- Two of these hold a gas heater on an upright polypropylene panel without softening it. 400 a year.
- Heater: a steel block 32 mm thick, about 1.5 kg with its fittings, at up to 130 °C.
- The block's back must stand 6 mm off the panel, to line up with its pipes.
- One M4 x 45 screw passes through the block into each part. The screw gets as hot as the block and must not touch the panel.
- Panel: 12 mm thick, and can be drilled and tapped to suit. Nothing may stand out behind it.
- Damp air; occasional drips of deionized water.

The screw is the trap here: a plain washer would insulate the block, but a hot M4 thread in polypropylene would soon pull out. So the spacer is itself a screw, and the M4 thread is inside it. PEEK stands 130 °C under load and conducts little.

- The head is 16 mm across and 6 mm high, which sets the block's distance. With 90 K across it, it passes 0.25 W/m·K × 188 mm² × 90 K / 6 mm = 0.7 W.
- The screw carries heat past the head, 7 mm deep into the panel. Through the PEEK round it, up to 2π × 0.25 W/m·K × 7 mm × 90 K / ln(12/4) = 0.9 W more gets out. That makes 1.6 W, or 0.018 W/K, and the polypropylene round each part sheds only about 0.015 W/K. So the panel doesn't stay 90 K cooler: in air of 30 °C, with the heater always on, its thread nears 30 + 100 × 0.018 / 0.033 = 85 °C, and the block's heat across the 6 mm of air comes on top. Polypropylene has lost over half its stiffness there, so the part as drawn misses the need not to soften the panel. The thread may still hold, as the screw clamps the block to the part alone, and the panel bears only the heater's weight, 15 N. An M4 x 40 screw, still 8 mm in, would cut the 0.9 W to 0.3 W, but by the same sum the thread would still near 72 °C. So the panel must be made of PVDF, which serves up to 140 °C.
- An M12 thread, 9 mm long, holds in the panel. A relief of 9.4 mm diameter and 3 mm length lets the head seat.
- The part ends flush with the panel's back, 18 mm from its top.
- The M4 thread runs right through. The screw enters 13 mm and ends 5 mm short of the back.

It is turned from rod in one chucking.

The model, in OpenSCAD:

```openscad
// Heater spacer. Screwed into the valve panel; it keeps both the hot block and its screw off the polypropylene.
// z = 0 is the head's top, against the block; the panel's face is at z = -6 and its back at z = -18.

$fn = 96;

M4 = [4, 0.7];
M12 = [12, 1.75];
WALL = 12;
LINE_H = 22;  // all tubes run this high over the valve panel
HEATER = [140, 32, 32];
HEATER_LIFT = LINE_H - HEATER[2] / 2;
SPACER_RELIEF = 3;
SPACER_NECK = 9.4;
SPACER_R = 8;
CHAMFER = 1;

module spacer() {
    bottom = -HEATER_LIFT - WALL;
    relief = -HEATER_LIFT - SPACER_RELIEF;

    rotate_extrude()
        polygon([
            [M4[0] / 2, bottom],
            [M12[0] / 2 - CHAMFER, bottom],
            [M12[0] / 2, bottom + CHAMFER],
            [M12[0] / 2, relief],
            [SPACER_NECK / 2, relief],
            [SPACER_NECK / 2, -HEATER_LIFT],
            [SPACER_R, -HEATER_LIFT],
            [SPACER_R, 0],
            [M4[0] / 2, 0]
        ]);
}

spacer();
```
